- Job: stiffens the thin floor of a driverless carrier where a steered wheel hangs from it.
- Datum: the steering axis, with x forward and y inboard.
- Below: the 1.2 mm floor, then a steering head with an 84 mm flange and a 55 mm spigot that comes up through floor and pad.
- Above: a gearbox with a 60 mm square flange and four M6 threads on a 70 mm circle, at 45° to x. The head's screws pass up into them.
- Around it: 2 mm cross walls with their faces at x = ±69, the outer skin's inner face at y = −33.8, and a frame tube's face at y = 57.
- A cable gland, M16 × 1.5, comes up at x = −52, y = 39.
- Load: 590 N sideways at the tyre's foot, 606 mm below.
- Outdoors, wet. 240 a year.

The side force makes 590 × 0.606 = 357 Nm, which 1.2 mm sheet can't take. Counting only the 49.5 mm between the screw rows, each of the two pulled screws carries about 3.6 kN.

I use an 8 mm S235 plate of 138 × 90.8. It fills the space between the cross walls, skin and frame tube, so it can be welded to all four and the moment leaves through them rather than through the floor. Eight millimetres also gives the gland a full thread.

The laser cuts the outline, with 3 mm corners, and the 55.3 mm bore, which leaves the spigot 0.3 mm of play. The four 6.6 mm screw holes and the gland's thread wait until the body is welded and are then drilled in a jig, because welding would pull them out of place. Between bore and screw holes 4 mm of metal remain.

The part in CadQuery (millimetres):

```python
"""Steering pad."""

import cadquery as cq

CLEAR = {3: 3.4, 4: 4.5, 5: 5.5, 6: 6.6, 8: 9, 10: 11}  # clearance holes, ISO 273
HALF_TRACK = 500
HALF_WIDTH = 535
SKIN = 1.2
PLATE = 2
PAD_T = 8
IN_Y = HALF_WIDTH - SKIN
RAIL = 30
RAIL_Y = 428
RAIL_OUT = RAIL_Y + RAIL / 2
BULKHEAD_OFF = 70
GLAND_AT = (-52, 461)  # from the axle, from the middle plane
HEAD_SPIGOT = 55
GEARBOX_PCD = 70
PAD_GLAND = (GLAND_AT[0], HALF_TRACK - GLAND_AT[1])


def floor_pad(inner, outer):
    """Doubles the floor from bulkhead to bulkhead. Its origin lies over the right-hand tyre's middle; +y is inboard."""
    return (
        cq.Workplane("XY")
        .center(0, HALF_TRACK - (inner + outer) / 2)
        .rect(2 * BULKHEAD_OFF - PLATE, outer - inner)
        .extrude(PAD_T)
        .edges("|Z")
        .fillet(3)
        .faces(">Z")
        .workplane(origin=(0, 0, 0))
        .pushPoints([PAD_GLAND])
        .hole(2 * 8)  # M16 x 1.5 for the gland
    )


pad = (
    floor_pad(RAIL_OUT, IN_Y)
    .faces(">Z")
    .workplane(origin=(0, 0, 0))
    .hole(HEAD_SPIGOT + 2 * 0.15)
    .faces(">Z")
    .workplane(origin=(0, 0, 0))
    .polarArray(GEARBOX_PCD / 2, 45, 360, 4)
    .hole(CLEAR[6])
)

result = pad
```
